A toy robot hides the pencil port in its chest behind two doors; this one, on the robot's own left, is opened by a child's fingernail through 150° and must stay shut by itself, and its decoration can't be painted. Measured from the hinge axis at mid-length, 2.2 mm off the flat chest, the other door meets it at the robot's middle plane 15.9 mm inboard, where the port, 10.6 mm across and 1.9 mm high, is centred 5.35 mm up, and a panel to be covered begins 2.5 mm inboard and reaches 10.9 mm up and down. The chest provides a springy hinge seat 7.5 mm long, bored 1.7 mm and 1.8 mm in outer radius, and beyond 4.3 mm up and down two springy sills, whose tops lie 1.05 mm below the axis and, from 0.15 mm inboard of it, slope down at 40° to their outer edges 0.15 mm outboard; 200,000 are needed a year.

The door needs a hinge, a way to hold itself shut and room for the port. Injection-moulded ABS gives all three in one piece, with the decoration as 0.4 mm relief.

It is a bulged shell, 16.7 × 23.7 mm with 1.1 mm walls. The back is open at the free edge, because a wall there would strike the port. The top wall's inner face is raised from 10.75 to 11.1 mm near the port, whose rim reaches 10.65 mm.

A 1.6 mm bar spans a notch 7.7 mm long and turns in the 1.7 mm seat. The outer edge is a barrel of 0.97 mm radius about the hinge, so it clears the sills by 0.08 mm. Beside the notch, two beads reach 1.45 mm from the axis. They must press the sills down to pass, and with the door shut they rest against the sills' slopes and hold it. A scoop in the top edge takes a fingernail. A small dimpled lobe sits behind the free edge.

The part in CadQuery (millimetres):

```python
"""Left door. The hinge runs along Y at X = 0, Z = 2.2; Z is the height off the chest, and +X points outboard."""

from math import cos, radians, sin
import cadquery as cq

RIB_DRAFT = 0.55
PORT_HIGH = 1.9
BAR_D = 1.6
JAW = 1.8
HINGE_X, HINGE_OUT, KNUCKLE_LONG = 15.9, 2.2, 7.5
DOOR_HIGH = 23.7
DOOR_WALL = 1.1
DOOR_GAP = 0.3
DOOR_CROWN, DOOR_END, DOOR_EDGE_R = 4.4, 3.1, 1.0  # off the chest
DOOR_STEP = 0.25
NOTCH_IN = 1.2
SILL_SPRING = (4.3, 11.0)
BEAD_D, BEAD_LONG, BEAD_OUT, BEAD_ANGLE = 0.9, 0.7, 1.0, 15
PORT_RELIEF = 0.35  # the door's top wall passes over the port
TAB_LONG, TAB_PROUD, LOBE_D, LOBE_DOWN = 3.0, 0.4, 4.6, 1.2  # a tab at each end of the free edge
DECOR_X, DECOR_PITCH, RELIEF = 8.3, 4.8, 0.4


def polar(r, angle, about=(0, 0)):
    return about[0] + r * cos(radians(angle)), about[1] + r * sin(radians(angle))


def block(x0, x1, y0, y1, z0, z1, draft=0):
    """A block, true at z0; it narrows on the way to z1 by the draft."""
    base = cq.Workplane("XY", origin=((x0 + x1) / 2, (y0 + y1) / 2, z0)).rect(x1 - x0, y1 - y0)
    return base.extrude(z1 - z0, taper=draft) if draft else base.extrude(z1 - z0)


def door_bulge(lift=0.0):
    rise = DOOR_CROWN - DOOR_END
    radius = ((DOOR_HIGH / 2) ** 2 + rise ** 2) / (2 * rise)
    return cq.Workplane("YZ", origin=(-20, 0, DOOR_CROWN - radius)).circle(radius + lift).extrude(25)


def door_body():
    return block(DOOR_GAP / 2 - HINGE_X, DOOR_EDGE_R, -DOOR_HIGH / 2, DOOR_HIGH / 2, 0.05, 6, RIB_DRAFT).intersect(door_bulge())


def door_hollow():
    """The back is open at the free edge."""
    half = DOOR_HIGH / 2 - DOOR_WALL
    return block(-20, -DOOR_EDGE_R, -half, half, 0, 6).intersect(door_bulge(-DOOR_WALL))


def door_notch():
    return block(-NOTCH_IN, 2, -KNUCKLE_LONG / 2 - 0.1, KNUCKLE_LONG / 2 + 0.1, -1, 6)


def door_reliefs(mid):
    """Three bars, a triangle, two dots and a framed display"""
    base = cq.Workplane("XY", origin=(mid, 0, 1))
    bars = base.center(0, 7.1).rarray(DECOR_PITCH, 1, 3, 1).rect(3.7, 6.0).extrude(5).edges("|Z").fillet(0.3)
    triangle = base.polyline([(-2.7, 2.6), (0, -2.0), (2.7, 2.6)]).close().extrude(5)
    dots = base.pushPoints([(-DECOR_PITCH, 0), (DECOR_PITCH, 0)]).circle(1.7 / 2).extrude(5)
    low, high = -10.0, -KNUCKLE_LONG / 2 - 0.2 + 0.8
    frame = base.center(0, (low + high) / 2).rect(13.2, high - low).rect(11.4, high - low - 1.8).extrude(5)
    skin = door_bulge(RELIEF).cut(door_bulge(-0.2)).cut(door_notch())
    return [shape.intersect(skin) for shape in (bars, triangle, dots, frame)]


def plain_door():
    half, mid, edge = DOOR_HIGH / 2, DECOR_X - HINGE_X, DOOR_GAP / 2 - HINGE_X
    hinge = cq.Workplane("XZ", origin=(0, 0, HINGE_OUT))

    door = door_body().faces("%CYLINDER").edges().fillet(0.35)
    tab = block(edge, edge + TAB_LONG, half - 0.5, half + TAB_PROUD, 0.05, 6, RIB_DRAFT).intersect(door_bulge(-0.35))
    door = door.union(tab).union(tab.mirror("XZ")).cut(door_hollow())

    wall = half - DOOR_WALL + PORT_RELIEF
    port = (
        cq.Workplane("YZ", origin=(-20, 0, 0))
        .polyline([(wall - 1, 0), (wall + 0.2, 0), (wall, 0.5), (wall - 0.02, PORT_HIGH + 0.1), (wall - 1, PORT_HIGH + 0.5)])
        .close()
        .extrude(edge + TAB_LONG - 0.6 + 20)
    )
    door = door.cut(port)

    # The outer edge is a barrel about the hinge, stepped below the face so that it clears the sills
    outside = (
        cq.Workplane("XZ")
        .polyline([
            (-DOOR_EDGE_R - 0.1, -1), (2, -1), (2, 6),
            (DOOR_STEP, 6), (DOOR_STEP, HINGE_OUT), (-DOOR_EDGE_R - 0.1, HINGE_OUT),
        ])
        .close()
        .extrude(half + 1, both=True)
    )
    barrel = hinge.circle(DOOR_EDGE_R - 0.03).extrude(half + 2, both=True)
    door = door.cut(outside.cut(barrel))

    door = door.cut(door_notch()).cut(hinge.circle(JAW + 0.15).extrude(KNUCKLE_LONG / 2 + 0.1, both=True))
    door = door.union(hinge.circle(BAR_D / 2).extrude(KNUCKLE_LONG / 2 + 0.5, both=True))

    bead_x, bead_z = polar(BEAD_OUT, BEAD_ANGLE - 90, (0, HINGE_OUT))
    bead = cq.Workplane("XZ", origin=(bead_x, -SILL_SPRING[0], bead_z)).circle(BEAD_D / 2).extrude(BEAD_LONG)
    door = door.union(bead).union(bead.mirror("XZ"))

    door = door.cut(cq.Workplane("XZ", origin=(mid, half + 1, -7.8)).circle(9).extrude(3))  # for a fingernail

    for relief in door_reliefs(mid):
        door = door.union(relief)
    return door


def make_left_door():
    edge, skin = DOOR_GAP / 2 - HINGE_X + 0.05, DOOR_CROWN - DOOR_WALL
    # A lobe with a dimple, behind the free edge
    lobe = (
        cq.Workplane("YZ", origin=(edge, 0, skin - LOBE_DOWN + LOBE_D / 2))
        .circle(LOBE_D / 2)
        .extrude(DOOR_WALL)
        .intersect(block(edge - 1, edge + DOOR_WALL + 1, -3, 3, 0, skin + 0.2))
    )
    dimple = (
        cq.Workplane("XY", origin=(edge, 0, skin - 0.2))
        .polyline([(-0.2, 0), (-0.2, 0.6), (0, 0.6), (0.2, 0)])
        .close()
        .revolve(360, (0, 0, 0), (1, 0, 0))
    )
    return plain_door().union(lobe).cut(dimple)


result = make_left_door()
```
